Thirty-seven of these make one track of a school robot, closed by hand round two 17-tooth wheels whose axles are fixed 100 mm apart, 31 mm above the floor. The wheels have a pitch of 10 mm, teeth 4 mm thick, gullets for a 4 mm pin on a radius of 27.2 mm, and a drum of 43.6 mm diameter beneath; fixed parts lie 11.8 mm inboard and 10.7 mm outboard of the track's middle. The chain pulls with 6.6 N when the motor stalls, one pin may bear 38 N from a wheel, nothing tensions the track, and pupils open and close it many times. A year takes 370,000.

With no tensioner, the slack has to be built into each joint. The way round is 2 × 100 + 17 × 10 = 370 mm. A 4.2 mm eye over the 4 mm barrel lets a taut link measure 10.1 mm, so 37 links reach 373.7 mm and the last one goes on without stretching the chain.

Two hooks snap over the next barrel through a 3.6 mm throat. It opens toward the wheel, so that the floor pushes the hooks on and not off. Acetal flexes and slides well enough for that.

The inner cheeks stand 5 mm apart round the 4 mm tooth. The link is 12.6 mm wide and 7.6 mm high, so its tread meets the floor 3.8 mm below the barrel and its other edge clears the drum by 1 mm. Under 38 N the barrel, spanning 9.2 mm, sees 87 / 6.3 = 14 MPa.

Moulded, it parts on the barrel's line, and side cores form the hooks.

The part in CadQuery (millimetres):

```python
"""Track chain link. Round outer cheeks with the barrel at x = 0; inner cheeks with their hooks one pitch further on; +z is the tread."""

import math
import cadquery as cq

DRAFT = 0.6
LINK_PITCH = 10
LINK_R, LINK_W, LINK_WALL, LINK_GAP = 3.8, 12.6, 1.7, 5
BARREL_D = 4
HOOK_PLAY, HOOK_THROAT, HOOK_MOUTH = 0.2, 3.6, 4.6  # two hooks snap over the barrel of the next link
SIDES = (-1, 1)  # left, right


def hook_outline():
    """Eye and throat of a link's hook. The eye is centred on the pitch: its play is the chain's slack, since the axles are fixed.

    The chain's pull, 7 N at stall, runs across the throat; some 20 N of a hand along the throat unhook it, at 55 MPa in the jaws.
    """
    eye = (BARREL_D + HOOK_PLAY) / 2
    throat = -math.sqrt(eye ** 2 - (HOOK_THROAT / 2) ** 2)
    jaws = [(-HOOK_THROAT / 2, throat), (-HOOK_MOUTH / 2, -LINK_R - 0.2), (HOOK_MOUTH / 2, -LINK_R - 0.2), (HOOK_THROAT / 2, throat)]
    return cq.Sketch().circle(eye).polygon(jaws + jaws[:1])


outer, inner = LINK_W / 2 - LINK_WALL, LINK_GAP / 2 + LINK_WALL + 0.1
heel, web = LINK_PITCH - LINK_R - 0.2, LINK_R + 0.5
height = LINK_R + 0.5
link = cq.Workplane()
for side in SIDES:
    points = [(x, side * y, 0) for x, y in ((-LINK_R - 1, outer), (web, outer), (web, LINK_GAP / 2), (LINK_PITCH + LINK_R + 1, LINK_GAP / 2),
                                            (LINK_PITCH + LINK_R + 1, inner), (heel, inner), (heel, LINK_W / 2), (-LINK_R - 1, LINK_W / 2))][::side]
    cheek = cq.Wire.makePolygon(points, close=True)
    upper = cq.Workplane().add(cheek).toPending().extrude(height, taper=DRAFT)
    # the lower half keeps sharp inner corners
    bottom = cheek.offset2D(-height * math.tan(math.radians(DRAFT)), "intersection")[0].translate(cq.Vector(0, 0, -height))
    lower = cq.Workplane(obj=cq.Solid.makeLoft([cheek, bottom]))
    link = link.union(upper.union(lower))

profile = (
    cq.Workplane("XZ", origin=(LINK_PITCH / 2, 0, 0))
    .slot2D(LINK_PITCH + 2 * LINK_R, 2 * LINK_R)
    .extrude(LINK_W, both=True)
)
hook = cq.Workplane("XZ", origin=(LINK_PITCH, 0, 0)).placeSketch(hook_outline()).extrude(LINK_W + 1, both=True)
link = link.intersect(profile.cut(hook))

cross_web = (
    cq.Workplane(origin=((web + heel) / 2 + 0.05, 0, LINK_R - 1.7))
    .box(heel - web - 0.3, LINK_GAP + 1, 1.7, centered=(True, True, False))
)
barrel = cq.Workplane("XZ").cylinder(LINK_W - LINK_WALL, BARREL_D / 2)

result = link.union(cross_web).union(barrel)
```
